A finger trigger hangs under the handle tube of a tile cutter, just ahead of the rubber grip. The collar carries it. Datum: the trigger's pivot plane, square to the tube.
- The tube is 22 mm across, with a 4 mm cross hole for a spring pin, 13 mm toward the head. The pin lies parallel to the pivot.
- The pivot lies 16 mm below the tube's axis. The trigger's two cheeks are 37.4 mm apart inside at the pivot, and each turns on a 5 mm grooved pin driven in from its side.
- At rest, the trigger's toe must meet a stop 15 mm below the tube's axis, 10 mm toward the head.
- The grip starts 8 mm behind the pivot.
- A hard squeeze puts 100 N on the trigger.
- It must not turn or slide on the tube, and is handled with wet gloves.
- 8,000 a year.

Glass-filled nylon (PA6-GF30) holds the grooved pins by their ridges and doesn't rust, so pivot, stop and ring become one moulding. The spring pin, through ring and tube, keeps it from turning or sliding.

The ring is 30.4 mm across, a wall of about 4 mm on the tube. Its underside lies 15 mm below the axis, exactly where the trigger's toe needs its stop. It runs 20 mm toward the head, past the spring pin, and 6 mm toward the grip, which leaves a 2 mm gap there.

A round boss, 10.4 mm thick and 36.4 mm long, crosses under the tube for the pivot pins. It leaves 0.5 mm beside each cheek, so the trigger turns freely but doesn't rattle.

The mould parts across the tube at the pivot plane. The bore therefore starts at 22.2 mm there and widens by 0.9 degrees both ways, and two side cores form the pivot. The pin holes are drilled to size afterwards. Four small ribs stand on top of the ring.

CAD program (FreeCAD, mm):

```python
"""Collar. x runs along the tube's axis toward the grip, z points up; the trigger's pivot plane is at x = 334."""

from math import radians, tan
import FreeCAD as App
import Part
from FreeCAD import Vector

TUBE_D = 22
COLLAR_PIN_X = 321
TRIGGER_AT = (334, -16)
TRIGGER_Y = 18.5

ORIGIN = Vector(0, 0, 0)
X_AXIS = Vector(1, 0, 0)
Y_AXIS = Vector(0, 1, 0)
Z_AXIS = Vector(0, 0, 1)


def polygon_face(points):
    points = [Vector(*p) for p in points]
    return Part.Face(Part.makePolygon(points + points[:1]))


def collar_moulding():
    """Parted across the tube at the trigger's pivot."""
    x, z = TRIGGER_AT
    draft = tan(radians(1))
    collar = polygon_face([
        (x - 20, 0, 0),
        (x - 20, 15.2 - 20 * draft, 0),
        (x, 15.2, 0),
        (x + 6, 15.2 - 6 * draft, 0),
        (x + 6, 0, 0),
    ]).revolve(ORIGIN, X_AXIS, 360)
    # Keep the seam under the first rib
    collar = collar.rotated(ORIGIN, X_AXIS, 45)

    # Grip ribs, narrowing away from the parting plane
    narrowing = 20 * draft
    half_w = 3.6 / 2
    bottom = 15.5 - 6 / 2
    top = 15.5 + 6 / 2
    corner_y = top - 1.2
    corner_z = half_w - 1.2
    flanks = polygon_face([
        (x, bottom, -half_w),
        (x, bottom, half_w),
        (x - 20, bottom, half_w - narrowing),
        (x - 20, bottom, -half_w + narrowing),
    ]).extrude(Vector(0, corner_y - bottom, 0))
    crown = polygon_face([
        (x, corner_y, corner_z),
        (x, top, corner_z),
        (x - 20, top - narrowing, corner_z),
        (x - 20, corner_y, corner_z),
    ])
    middle = crown.extrude(Vector(0, 0, -2 * corner_z))
    corner = crown.revolve(Vector(x, corner_y, corner_z), X_AXIS, 90)
    rib = flanks.multiFuse([middle, corner, corner.mirror(ORIGIN, Z_AXIS)]).removeSplitter()
    for angle in (45, 75, 105, 135):
        collar = collar.fuse(rib.rotated(ORIGIN, X_AXIS, angle))

    # Trigger boss
    boss_y = TRIGGER_Y - 0.3
    boss = Part.makeCylinder(10.4 / 2, 2 * boss_y, Vector(x, -boss_y, z), Y_AXIS)

    # Tube bore, opening towards both ends
    bore_r = (TUBE_D + 0.2) / 2
    mouth_r = bore_r + 21 * tan(radians(0.9))
    bore = polygon_face([
        (x - 21, 0, 0),
        (x - 21, mouth_r, 0),
        (x, bore_r, 0),
        (x + 21, mouth_r, 0),
        (x + 21, 0, 0),
    ]).revolve(ORIGIN, X_AXIS, 360)
    return collar.fuse(boss).cut(bore)


pin_hole = Part.makeCylinder(4 / 2, 2 * TRIGGER_Y, Vector(COLLAR_PIN_X, -TRIGGER_Y, 0), Y_AXIS)
trigger_hole = Part.makeCylinder(
    5 / 2, 2 * TRIGGER_Y, Vector(TRIGGER_AT[0], -TRIGGER_Y, TRIGGER_AT[1]), Y_AXIS
)

result = collar_moulding().cut(pin_hole).cut(trigger_hole).removeSplitter()
Part.show(result)
```
